A charging dock guides its robot home with three infrared beams, and this part gives them sharp borders: a narrow one in the middle, and one to each side that must end on a line straight ahead. It stands on the dock's circuit board, 70 × 26 mm; measured from the board's middle, the emitters are at x = 0 and x = ±7.5 mm, less than 6 mm tall, and shine forward over the board's front edge at 13 mm toward a window whose inside is 20 mm ahead. The board's two 2.6 mm screws, with heads of 4.9 mm, are at x = ±30 on its middle line and can hold this part too; 50,000 docks a year.

Stray light is the enemy, so the part is moulded in a black ABS that also stops infrared.

An edge cuts a beam more sharply the further it stands from the emitter. The front plate is therefore 18 mm ahead of the board's middle, beyond the board's edge and still 2 mm short of the window. Its sides end at x = ±7.5 mm, exactly in front of the outer emitters, so each side beam is cut on a line straight ahead. A slit of 1.6 mm in the plate lets the middle beam out.

Two walls, 4.8 mm apart, run back from the slit and keep the middle emitter's light from its neighbours. A roof 6 mm above the board closes the channel. The walls are 1.2 mm where they meet the roof, those of the screw posts 1.4 mm, and all draw in one direction.

Arms 6 mm wide reach to the board's screws. The heads sink into round posts and clamp a 1.2 mm floor, so the part needs no fasteners of its own.

CAD program (CadQuery, mm):

```python
"""Beam baffle. Stands on the dock board. The middle emitter shines through its slit; its front plate cuts each side beam off on a line straight ahead."""

import cadquery as cq

SIDES = (-1, 1)  # left, right
RIB_DRAFT = 0.6
CLEAR = 2.9
HEAD_ROOM = 5.6  # counterbores for the heads of the board's screws
THIN = 1.2
BEAM_X, BEAM_SLIT, BAFFLE_FRONT, BAFFLE_H = 7.5, 1.6, -18, 7.2  # from the dock board's middle and top
DOCK_BOARD = (70, 26)
DOCK_BOARD_Y = 22
DOCK_POSTS = [(s * 30, DOCK_BOARD_Y) for s in SIDES]

roof, back, half, holes = BAFFLE_H - THIN, DOCK_BOARD[1] / 2, 2.4, [(x, 0) for x, y in DOCK_POSTS]
length, middle = back - BAFFLE_FRONT, (back + BAFFLE_FRONT) / 2
under_roof = cq.Workplane("XY", origin=(0, 0, roof))

plate = (
    under_roof.center(0, middle).rect(2 * BEAM_X, length).extrude(THIN)
    .union(under_roof.slot2D(holes[1][0] - holes[0][0] + 6, 6).extrude(THIN))
    .union(under_roof.pushPoints(holes).circle(4.2).extrude(THIN))
)
walls = (
    under_roof.pushPoints([(s * (half + THIN / 2), middle) for s in SIDES])
    .rect(THIN, length)
    .extrude(-roof, taper=RIB_DRAFT)
)
front = (
    under_roof.pushPoints([(s * (BEAM_X + BEAM_SLIT / 2) / 2, BAFFLE_FRONT + THIN / 2) for s in SIDES])
    .rect(BEAM_X - BEAM_SLIT / 2, THIN)
    .extrude(-roof, taper=RIB_DRAFT)
)
posts = under_roof.pushPoints(holes).circle(4.2).extrude(-roof, taper=RIB_DRAFT)

baffle = plate.union(walls.union(front)).union(posts)
baffle = (
    baffle.edges("|Y")
    .filter(
        lambda e: abs(e.Center().z - roof) < 1e-4
        and abs(e.Center().x) < half + THIN + 0.01
        and e.Length() > back
    )
    .fillet(THIN / 2)
)
baffle = (
    baffle.copyWorkplane(cq.Workplane("XY", origin=(0, 0, BAFFLE_H)))
    .pushPoints(holes)
    .circle(HEAD_ROOM / 2)
    .cutBlind(THIN - BAFFLE_H, taper=RIB_DRAFT)
    .pushPoints(holes)
    .hole(CLEAR)
)

result = baffle
```
